Every mower needs a plate with its type, serial number and safety data, readable for the machine's whole life.

- It lies flat on a painted steel wall at the rear of the machine.
- Two M4 screws hold it, 110 mm apart on a level line. The midpoint between them is the datum.
- Its back is also glued to the wall, so that no jet or sleeve lifts its edges.
- Room on the wall: 70 mm to the left and right of the datum, 55 mm up and down.
- The text needs a field of 90 × 45 mm.
- Rain, sun, fertiliser and a pressure washer. Hands and sleeves brush past, so no sharp corners.
- Quantity: 200 a year.

The plate must not rust or fade and carries no load. Aluminium 5052-H32, 0.91 mm thick, suits that. It is laser cut, which needs no tool for 200 pieces, and tumbled so that its edges are smooth.

The type, serial number and safety data are engraved about 0.2 mm deep after tumbling, which leaves 0.71 mm of metal; plain print could fade in the sun and wear off under the washer. Each plate has its own serial number, so the program draws the blank that all of them share.

The text field sits on a body of 100 × 54 mm with 3 mm corners. The screws stand 110 mm apart, outside that body. Instead of widening the whole plate, I give it a rounded ear at each end, 10 mm high. The ears bring the overall length to 120 mm, within the 140 mm of room, and keep the screw heads off the text.

The 4.5 mm holes leave 2.75 mm of metal round each screw and allow for small errors in the wall's holes.

CAD program (build123d, mm):

```python
"""Nameplate."""

from build123d import *

SIDES = (-1, 1)  # left, right
FOIL = 0.91
CLEAR = {3: 3.4, 4: 4.5, 5: 5.5, 6: 6.6, 8: 9, 10: 11, 12: 13.5, 16: 17.5}
NAMEPLATE_SIZE = (100, 54)
NAMEPLATE_HOLES = 110


def pair(centre, spacing):
    return [(centre[0] + s * spacing / 2, centre[1]) for s in SIDES]


def holes(places, diameter):
    with BuildSketch() as sketch:
        with Locations(*places):
            Circle(diameter / 2)
    return sketch.sketch


with BuildPart() as plate:
    with BuildSketch():
        RectangleRounded(*NAMEPLATE_SIZE, 3)
        SlotCenterToCenter(NAMEPLATE_HOLES, 10)
        add(holes(pair((0, 0), NAMEPLATE_HOLES), CLEAR[4]), mode=Mode.SUBTRACT)
    extrude(amount=FOIL)  # after tumbling, each plate's own text is engraved 0.2 deep in the top face

result = plate.part
```
